The cap closes the input side of a robot's wrist reducer and carries the bearings of its input shaft. Measure from the reducer's input face, positive outward.

- Reducer: 79 mm flange with six M4 clearance holes on 71 mm, a recess 56 mm wide and 2.5 deep, and an O-ring of 60 mm inside diameter in its face. The wave generator turns below −7.
- Bearings: two, 8 × 19 × 6, at −2 to 4 and 6.5 to 12.5; they alone locate the shaft, in both directions.
- Lip seal: 19 mm outside, from −6.5 to −2.5.
- Belt pulley: turns above 6; inside it is hollow, 29 mm wide, up to 15. The belt's centre is at 12.5.
- The forearm leaves 81 mm of width.
- Belt pull: 27 N at peak, plus tension.
- Grease must stay in. 300 pieces a year.

The belt pulls at 12.5, so the outer bearing should sit as near to that as it can. I let a 27 mm nose reach into the hollow pulley, with 1 mm of air round it. The belt then pulls only 3 mm beyond that bearing's centre.

Both bearing seats are 18.985 mm, a light press. A ledge 2.5 mm wide, bored to 16.5, stands between the outer rings and locates the shaft both ways. The inner seat runs on to take the seal.

The flange is 79 × 5 mm, so the pulley turns 1 mm above it. It covers the reducer's O-ring and shares its six screws through 4.5 mm holes. A 55.96 mm spigot, 2 mm deep, centres it in the recess.

All the round features share one axis, which suits turning. 6061-T6 cuts quickly and keeps the wrist light; with 4 mm of wall round the bearings it is strong enough.

The part in CadQuery (millimetres):

```python
"""Bearing cap."""

import cadquery as cq

SLIP = 0.04  # off the shaft of a locating fit
SEAT = 0.015  # off the bore for a bearing, N7
CLEAR = {3: 3.4, 4: 4.5, 5: 5.5, 6: 6.6, 8: 9, 10: 11, 12: 13.5, 16: 18, 20: 22}

WAVE_D = 79
WAVE_RECESS = 56
WAVE_PCD = 71
B698 = (8, 19, 6)
J5_SEAL = (10, B698[1], 4)
CAP_T, CAP_NOSE_D, J5_SPACER, J5_INNER_Z = 5, 27, (8.2, 11, 2.5), -2
J5_BEARING_ZS = J5_INNER_Z, J5_INNER_Z + B698[2] + J5_SPACER[2]
CAP_NOSE_Z, J5_SEAL_Z = J5_BEARING_ZS[1] + B698[2], J5_INNER_Z - 0.5 - J5_SEAL[2]


def cylinder(d, z0, z1):
    """A cylinder on the z axis from z0 up to z1."""
    return cq.Workplane("XY", origin=(0, 0, z0)).circle(d / 2).extrude(z1 - z0)


# Flange, locating spigot and nose
flange = cylinder(WAVE_D, 0, CAP_T).edges("%CIRCLE").chamfer(0.5)
spigot = cylinder(WAVE_RECESS - SLIP, -2, 0).faces("<Z").edges().chamfer(0.5)
nose = cylinder(CAP_NOSE_D, J5_SEAL_Z, CAP_NOSE_Z).edges("%CIRCLE").chamfer(0.5)
cap = flange.union(spigot).union(nose)

# Bearing seats on both sides of a shoulder, the lower one with room for the seal
cap = (
    cap.cut(cylinder(16.5, J5_SEAL_Z, CAP_NOSE_Z))
    .cut(cylinder(B698[1] - SEAT, J5_BEARING_ZS[1], CAP_NOSE_Z))
    .cut(cylinder(B698[1] - SEAT, J5_SEAL_Z, J5_INNER_Z + B698[2]))
)
cap = cap.faces("<Z or >Z").edges(cq.selectors.RadiusNthSelector(0)).chamfer(0.3)

# Screw holes
holes = cq.Workplane("XY").polarArray(WAVE_PCD / 2, 0, 360, 6).circle(CLEAR[4] / 2).extrude(CAP_T)

result = cap.cut(holes)
```
